A wafer robot's column turns in two angular contact bearings, 65 x 85 x 10 mm, mounted back to back. Play here would show many times enlarged at the wafer, so the pair needs about 280 N of preload. By estimate that takes 0.02 mm of approach between the inner rings.

The part wanted stands between those inner rings and turns with the column. Its neighbours:

- the column's journal, 65 mm;
- the inner rings, 71.4 mm outside;
- a stainless ring between the outer rings, 10 mm long and 80 mm in the bore, which stands still.

Six M3 screws draw a pulley against the lower inner ring and clamp the whole stack against a shoulder. At 1.5 kN each they press with 9 kN. The preload must not depend on how hard they are tightened. Temperature ranges from 15 to 35 C. Quantity: 400 a year.

The preload comes from making this ring shorter than its outer partner. The outer rings stand 10 mm apart, so I make the inner spacer 9.98 mm. When the screws close the stack, the inner rings come 0.02 mm nearer to each other and then stop on solid metal. More torque adds almost nothing.

That holds only if the ring is stiff. With a 65.2 mm bore and 70 mm outside it has 510 mm² of section, so 9 kN makes 18 MPa and shortens it by 18 / 193,000 x 10 = 0.001 mm. Aluminium would give nearly three times as much, a noticeable part of 0.02.

I turn it from 304 stainless tube and grind the faces. It is kept as a pair with its outer partner, because the difference between the two counts and not either length alone. Both being stainless, they also grow alike with temperature.

The bore clears the journal by 0.1 mm all round. The outside stays within the inner rings and 5 mm from the standing spacer.

The model, in CadQuery:

```python
"""Inner spacer."""

import cadquery as cq

BEARINGS = {"607": (7, 19, 6), "608": (8, 22, 7), "7000": (10, 26, 8), "71801": (12, 21, 5), "6806": (30, 42, 7), "6808": (40, 52, 7), "71813": (65, 85, 10),
            "9008": (90, 106, 8)}
PRELOAD = 0.02  # the inner spacer is so much shorter than the outer one, which preloads the pair with about 280 N
THETA_SPACER_L = 10
COLUMN_D = 70

bore_d = BEARINGS["71813"][0] + 0.2
outer_d = COLUMN_D
length = THETA_SPACER_L - PRELOAD

result = cq.Workplane("XY").circle(outer_d / 2).circle(bore_d / 2).extrude(length)
```
